Inside a toy box, a 46 mm wooden ball of 35 g falls about 80 mm and must then roll out of a doorway by itself. This part is what it lands and rolls on.

Measure from the doorway panel's inner face, back along the flat floor. The back wall stands at 119 mm. Guide walls on both sides are 68 mm apart at the front and 84.6 mm at the back. The entry hole, 65 mm across, is centred at 74 mm. The roof's underside is 83 mm above the floor, and a ball needs at least 55 mm of headroom under the hole. Past the doorway the floor runs on level, and the ball must never meet an upward step.

A child may press on it with 90 N through the hole. It will be wiped with a damp cloth, so dirt must find no gap. Make 20,000 a year.

A solid wedge leaves no hollow to drum or gather dirt, and passes both the ball's blow and the child's push straight into the floor. I cut it from 18 mm birch plywood. At 8° it uses 17.7 mm of that thickness; 9° would need nearly 20 mm.

From under the hole the ball descends 74 × tan 8° = 10.4 mm, enough for about 0.4 m/s at the doorway. Headroom is at least 66 mm anywhere under the hole.

The slope is cut from the underside, on a tilted router fixture. The rolling face therefore keeps its smooth veneer and doesn't run across the plies. The front ends in a nose 1.2 mm thick, rounded to 1 mm: a small step down, without a feather edge that would splinter. The sides follow the guides with a 0.1 mm glue gap, and the rear end is cut upright to close on the back wall. The wedge is varnished.

The part in FreeCAD (millimetres):

```python
"""Ramp. A wedge with no hollow under it. The rolling face, which keeps its veneer, lies on z = 0, the nose on y = 0."""

from math import cos, radians, sin, tan

import FreeCAD as App
import Part
from FreeCAD import Vector

THIN = 6
EASE_R = 1
GLUE_LINE = 0.1
DOOR_Y = 155
ARCH_W = 68
BACK_Y = 280
SLOPE, RAMP_SHEET = 8, 18
RAMP_NOSE = 1.2  # the step down to the tray floor
SPLAY = 4
RAMP_Y = DOOR_Y + THIN
RAMP_L = (BACK_Y - RAMP_Y) / cos(radians(SLOPE))


def chute_x(y):
    """Half the width between the guides."""
    return ARCH_W / 2 + (y - RAMP_Y) * tan(radians(SPLAY))


def ramp_outline():
    nose, rear = chute_x(RAMP_Y) - GLUE_LINE, chute_x(BACK_Y) - GLUE_LINE
    points = [Vector(-nose, 0, 0), Vector(nose, 0, 0), Vector(rear, RAMP_L, 0), Vector(-rear, RAMP_L, 0)]
    return Part.Face(Part.makePolygon(points + points[:1]))


underside = BACK_Y - RAMP_Y - RAMP_NOSE * sin(radians(SLOPE))  # its length, from nose to back wall
half_width = chute_x(BACK_Y)
section_points = [
    Vector(-half_width, 0, 0),
    Vector(-half_width, RAMP_L, 0),
    Vector(
        -half_width,
        underside * cos(radians(SLOPE)),
        -RAMP_NOSE - underside * sin(radians(SLOPE)),
    ),  # closes on the back wall
    Vector(-half_width, 0, -RAMP_NOSE),  # lies flat on the base
]
section = Part.Face(Part.makePolygon(section_points + section_points[:1])).extrude(Vector(2 * half_width, 0, 0))

ramp = ramp_outline().extrude(Vector(0, 0, -RAMP_SHEET)).common(section).removeSplitter().Solids[0]
nose_edges = [e for e in ramp.Edges if all(abs(v.Y) < 1e-5 and abs(v.Z) < 1e-5 for v in e.Vertexes)]
ramp = ramp.makeFillet(EASE_R, nose_edges)

result = ramp
Part.show(result)
```
